Design the housing for a wind turbine's stop switch and output socket, which hangs on the mast. The datum is the centre of the mast boss's flat face; depth is measured outward.

- Boss: 40 mm across, bore 23 mm, four M4 threads on a 32 mm circle at 45° to the horizontal.
- An M16 × 1.5 cable gland with 8 mm of thread enters from behind, inside the boss's bore.
- Lid: 134 × 72 mm, long side level, its centre 13 mm left of the datum. Four M4 screws at 122 × 60 mm hold it over a soft gasket, squeezed to 2 mm.
- The switch, 44 mm across, hangs from the lid 38 mm left of the datum and reaches 48 mm below the rim. The socket is 24 mm to the right and shallower.
- IP65 in rain, -20 to 40 °C.
- 1,500 a year.

The housing needs a deep hollow, screw posts and a thick pad in one watertight piece, and 1,500 a year pay for a die. So it is gravity cast in A356, with its mouth up and 3° of draft inside and out, which keeps the walls at an even 4 mm.

The rim stands 58 mm from the boss. The switch then ends 10 mm from it, 2 mm clear of the pad in the floor. That pad is 8 mm thick, to give the gland its full thread, and stands 2 mm proud on both sides of the floor. At the back, only its 42 mm face needs machining to seat on the boss; inside, it carries the heads of the four screws.

Each corner of the hollow is filled for a lid screw. The M4 holes there are blind, with 10 mm of thread, so water that gets past a screw can't reach the inside. The box is powder coated with its threads left bare.

The part in build123d (millimetres):

```python
"""Switch box. Its pad is bedded in sealant on the socket boss, and carries a gland that stands in the boss's bore."""

import math
from build123d import *

UP = (Align.CENTER, Align.CENTER, Align.MIN)
PITCH = {3: 0.5, 4: 0.7, 5: 0.8, 6: 1.0, 8: 1.25, 10: 1.5, 12: 1.75}  # ISO 261 coarse
CLEAR = {3: 3.4, 4: 4.5, 5: 5.5, 6: 6.6, 8: 9.0, 12: 13.5}  # ISO 273 medium
TAP_DRILL = {3: 2.5, 4: 3.3, 5: 4.2, 6: 5.0, 8: 6.8, 10: 8.5, 12: 10.2}
DRILL_POINT, RUN_OUT = 118, 1.6  # degrees; pitches drilled past a thread
CAST_DRAFT = 3
CAST_FILLET = 3
BOX_L, BOX_W, BOX_H, BOX_X, BOX_WALL = 134, 72, 58, -13, 4
BOX_CORNER, BOX_POST = 6, 12  # each corner is filled for a lid screw
BOX_PAD_D, BOX_PAD_T, BOX_PCD, BOX_M, BOX_TAP = 42, 8, 32, 4, 10
BOX_BOTTOM = (BOX_PAD_T - BOX_WALL) / 2
GLAND_M = 16


def polar(r, angle, z=0):
    return Vector(r * math.cos(math.radians(angle)), r * math.sin(math.radians(angle)), z)


def circle_of(pcd, count, z=0, start=0):
    return [polar(pcd / 2, start + 360 * k / count, z) for k in range(count)]


def corners_of(length, width, x=0, z=0):
    return [Vector(x, 0, z) + corner.position for corner in GridLocations(length, width, 2, 2).local_locations]


def facing(points, way):
    """Places at these points on a face that looks up (1) or down (-1)."""
    return [Location(p, (0 if way > 0 else 180, 0, 0)) for p in points]


BOX_TAPS = (facing(circle_of(BOX_PCD, 4, 0, 45), 1), BOX_M, BOX_TAP)
LID_TAPS = (facing(corners_of(BOX_L - 2 * BOX_CORNER, BOX_W - 2 * BOX_CORNER, BOX_X, BOX_H), 1), BOX_M, BOX_TAP)
BOX_HOLES = [mouth * Pos(0, 0, BOX_PAD_T) for mouth in BOX_TAPS[0]]


def drill_point(d, angle=DRILL_POINT):
    return d / 2 / math.tan(math.radians(angle / 2))


def drafted(height):
    return height * math.tan(math.radians(CAST_DRAFT))


def tapped(*groups):
    """What tapped holes take away: the thread, plain at its major diameter, and the tap drill's run-out."""
    holes = []
    for mouths, d, depth in groups:
        core, floor = TAP_DRILL[d], depth + RUN_OUT * PITCH[d]
        with BuildPart() as hole:
            revolve(half_section((0, 1), (0, -floor - drill_point(core)), (core / 2, -floor), (core / 2, -depth), (d / 2, -depth), (d / 2, 1)), Axis.Z)
        holes += [mouth * hole.part for mouth in mouths]
    return holes


def half_section(*corners):
    """The half section of a turned piece, from corners (r, z); a third number rounds the corner, or chamfers it if negative."""
    with BuildSketch(Plane.XZ) as section:
        with BuildLine():
            Polyline([c[:2] for c in corners], close=True)
        make_face()
        for r, z, size in (c for c in corners if len(c) == 3):
            corner = section.vertices().sort_by_distance((r, z, 0))[0]
            if size > 0:
                fillet(corner, size)
            else:
                chamfer(corner, -size)
    return section.sketch


def box_opening():
    with BuildSketch() as opening:
        with Locations((BOX_X, 0)):
            Rectangle(BOX_L - 2 * BOX_WALL, BOX_W - 2 * BOX_WALL)
        chamfer(opening.vertices(), BOX_POST)
        fillet(opening.vertices(), BOX_CORNER)
    return opening.sketch


def box_room(stock=0):
    """The hollow of the switch box, with the pad for its gland standing in the floor."""
    opening, floor = box_opening(), BOX_BOTTOM + BOX_WALL
    with BuildPart() as room:
        extrude(Pos(0, 0, BOX_H) * opening, amount=floor - BOX_H, taper=CAST_DRAFT)
        fillet(room.edges().group_by(Axis.Z)[0], CAST_FILLET)
        Cone(BOX_PAD_D / 2 + 2 * BOX_PAD_T, BOX_PAD_D / 2, BOX_PAD_T, align=UP, mode=Mode.SUBTRACT)
        if stock:
            extrude(Pos(0, 0, BOX_H) * opening, amount=stock, taper=-CAST_DRAFT)
    return room.part


def box_casting(stock=0):
    """With that stock on its rim and its pad."""
    room = box_room(stock)
    with BuildPart() as part:
        with BuildSketch(Pos(BOX_X, 0, BOX_H + stock)):
            RectangleRounded(BOX_L + 2 * drafted(stock), BOX_W + 2 * drafted(stock), BOX_CORNER + drafted(stock))
        extrude(amount=BOX_BOTTOM - BOX_H - stock, taper=CAST_DRAFT)
        fillet(part.edges().group_by(Axis.Z)[0], 2.5)
        with Locations((0, 0, -stock)):
            Cone(BOX_PAD_D / 2 - 2 * stock, BOX_PAD_D / 2 + 2 * BOX_WALL, BOX_WALL + stock, align=UP)
        add(room, mode=Mode.SUBTRACT)
    return part.part


casting = box_casting()
with BuildPart() as part:
    add(casting)
    Hole(GLAND_M / 2)
    with Locations(*BOX_HOLES):
        Hole(CLEAR[BOX_M] / 2)
    add(tapped(LID_TAPS), mode=Mode.SUBTRACT)

result = part.part
```
